Inside a motor's optical encoder, a glass code disc turns between a base plate and a circuit board. One part must keep dust off the disc, space the board and aim the lamp.

Datum: the base plate's top, on the motor axis.

- Base plate: 47.96 mm across. M2 threads at radius 21 mm and 30, 150 and 270°; two 2 mm holes at the same radius, at 60 and 196°.
- Board: underside at 10.5 mm, with clearance holes over the threads and 2.05 mm holes over the other two. Its connector starts to engage 2.8 mm before it seats, and must already be in line.
- Disc: 30 mm across, top at 3.4 mm; the screw in its hub reaches 8 mm and is 5.5 mm across.
- Lamp: hangs 6 mm below the board at (0, −12.5) mm; body 4.7 mm, rim 5.4 mm. It must stay over the tracks.
- A sensor board lies on the base between y = −18 and −9 mm.
- Up to about 90 °C; 4,000 a year.

Wall, spacer, guide and lamp holder can all be drawn along one axis, so a single moulding in PBT with 30% glass does all four jobs. It stays stiff at 90 °C.

The ring is 47 mm across, 10.5 mm high and 1.5 mm thick. Three bosses let the board's M2 screws pass right through to the base, so the plastic needs no threads.

Pegs 1.9 mm across stand on both faces, at 60 and 196°. That uneven spacing allows only one position. The upper ones are 4.5 mm high, so they guide the board before its connector engages at 2.8 mm.

The lamp sits in a 4.9 mm bore, with a shallow recess for its rim. The holder is 5 mm deep and ends 2.1 mm above the disc. A web 2 mm thick ties it to the wall. Every upright face has draft.

The part in build123d (millimetres):

```python
"""Dust ring. Shuts the disc in, carries the main board (at z = 0) and holds the emitter over the code tracks.
Two pegs place it on the base, and two more guide the main board before the link's pins meet their socket."""

from math import cos, radians, sin
from build123d import *

TRACK_R, HOLDER_H, EMITTER = 12.5, 5, (4.7, 5.4, 6)  # a TO-46 can: body, rim, height over the lens
DUST_RING_D, DUST_RING_WALL, DUST_RING_H, DUST_SCREW_R, DUST_SCREW_ANGLES = 47, 1.5, 10.5, 21, (30, 150, 270)
PEG_D = 1.9
PEG_FOOT = 2
PEG_TOP = 4.5
PEG_ANGLES = (60, 196)


def polar(r, angles):
    return [(r * cos(radians(a)), r * sin(radians(a))) for a in angles]


DUST_XY = polar(DUST_SCREW_R, DUST_SCREW_ANGLES)
PEG_XY = polar(DUST_SCREW_R, PEG_ANGLES)


def half_section(outside, inside=None, radius=0):
    """What lies between two turned outlines, or between one and the axis; radius rounds the corners along the first."""
    inside = inside or [(0, outside[0][1]), (0, outside[-1][1])]
    with BuildSketch(Plane.XZ) as s:
        Polygon(*[(d / 2, z) for d, z in outside + inside[::-1]], align=None)
        if radius:
            fillet([v for v in s.vertices() if any(abs(v.X - d / 2) + abs(v.Y - z) < 1e-6 for d, z in outside[1:-1])], radius)
    return s.sketch


def peg(length):
    with BuildPart() as p:
        revolve(half_section([(PEG_D, 0), (PEG_D - 0.016 * abs(length), 0.8 * length), (PEG_D - 0.7, length)]), Axis.Z)
    return p.part


with BuildPart() as p:
    inner = DUST_RING_D - 2 * DUST_RING_WALL
    revolve(half_section([(DUST_RING_D - 0.3, -DUST_RING_H), (DUST_RING_D, 0)], [(inner + 0.3, -DUST_RING_H), (inner, 0)]), Axis.Z)
    with BuildSketch():
        with Locations(*DUST_XY):
            Circle(2.3)
        with Locations(*PEG_XY):
            Circle(1.7)
    extrude(amount=-DUST_RING_H, taper=0.7)
    for z, length in ((0, PEG_TOP), (-DUST_RING_H, -PEG_FOOT)):
        with Locations(*[(x, y, z) for x, y in PEG_XY]):
            add(peg(length))
    with BuildSketch():
        with Locations((0, -TRACK_R)):
            Circle(EMITTER[1] / 2 + 1.3)
    extrude(amount=-HOLDER_H, taper=1)
    with BuildSketch():
        with Locations((0, -TRACK_R)):
            Rectangle(5.4, inner / 2 + 0.5 - TRACK_R, align=(Align.CENTER, Align.MAX))
    extrude(amount=-2, taper=1)
    with BuildSketch():
        with Locations(*DUST_XY):
            Circle(1.22)
        with Locations((0, -TRACK_R)):
            Circle(EMITTER[0] / 2 + 0.1)
    extrude(amount=-DUST_RING_H, taper=0.6, mode=Mode.SUBTRACT)
    with BuildSketch():
        with Locations((0, -TRACK_R)):
            Circle(EMITTER[1] / 2 + 0.2)
    extrude(amount=-0.6, taper=2, mode=Mode.SUBTRACT)

result = p.part
```
